Two wheels of a small toy car turn together on one plain axle, which runs in moulded plastic bearings; hubs and bearings will be bored to suit whatever diameter is chosen. From the middle, the bearings end 13.5 mm out, each hub starts at 13.7 mm and has a blind bore that ends at 20.05 mm, and the tyre's middle is at 19.75 mm. Normal load is about 0.1 N at about 1,200 rpm, and faster on a full store, but a child pressing on one side of the car's front puts up to 16 N on one wheel, and the axle must not stay bent; the hubs have a boss only 3.4 mm across, must not work loose, and 200,000 axles are needed a year.

The hand, not the driving, sets the diameter. 16 N acting 6.25 mm outside the bearing bends the axle with 100 N mm. At 1.5 mm diameter that is 100 / 0.33 mm³ = 300 MPa, which drawn low-carbon wire should take, though a bending test has to confirm it. At 1.0 mm it would be about 1,000 MPa, and the axle would stay bent. Going thicker would thin the hub's 3.4 mm boss and add bearing drag.

The length is 40 mm. Each end then sits 6.3 mm deep in its hub and stops 0.05 mm short of the bore's floor, so the hub can be pressed fully home.

C10C wire is cut and formed on a heading machine, without turning. Both ends taper by 0.2 mm on the radius over 0.3 mm, to find the bores.

The stretches under the two hubs are knurled, which keys them into the plastic. Everything between stays smooth for the bearings. Smooth ends would hold by the press fit alone: 0.02 mm in hubs bored 1.48 mm, which the moulding's tolerance can use up. So twelve straight ridges are rolled up at each end, from 14 to 19.6 mm off the middle. They stand 1.6 mm across, which makes the interference 0.12 mm at their crests; the hubs are to be bored 1.48 mm to suit. They can't be higher, because one end has to pass through both bearings, which are to be bored 1.65 mm.

CAD program (CadQuery, mm):

```python
"""Front axle, along z about its middle, with knurls under both hubs."""

import cadquery as cq

AXLE_D = 1.5
AXLE_LENGTH = 40.0
KNURL_D, KNURL_RIDGES = 1.6, 12  # across the crests, which must pass through bearings of 1.65
KNURL_Z = (14.0, 19.6)  # from the middle, at each end


def axle_profile():
    r, end = AXLE_D / 2, AXLE_LENGTH / 2
    return [(0, -end), (r - 0.2, -end), (r, 0.3 - end), (r, end - 0.3), (r - 0.2, end), (0, end)]


part = cq.Workplane("XZ").polyline(axle_profile()).close().revolve(360, (0, 0, 0), (0, 1, 0))

# Each ridge is the outer corner of a square bar sunk in the wire
half = KNURL_D - AXLE_D
for start in (KNURL_Z[0], -KNURL_Z[1]):
    ridges = (
        cq.Workplane("XY")
        .workplane(offset=start)
        .polarArray(KNURL_D / 2 - half, 0, 360, KNURL_RIDGES)
        .polygon(4, 2 * half)
        .extrude(KNURL_Z[1] - KNURL_Z[0])
    )
    part = part.union(ridges)

result = part
```
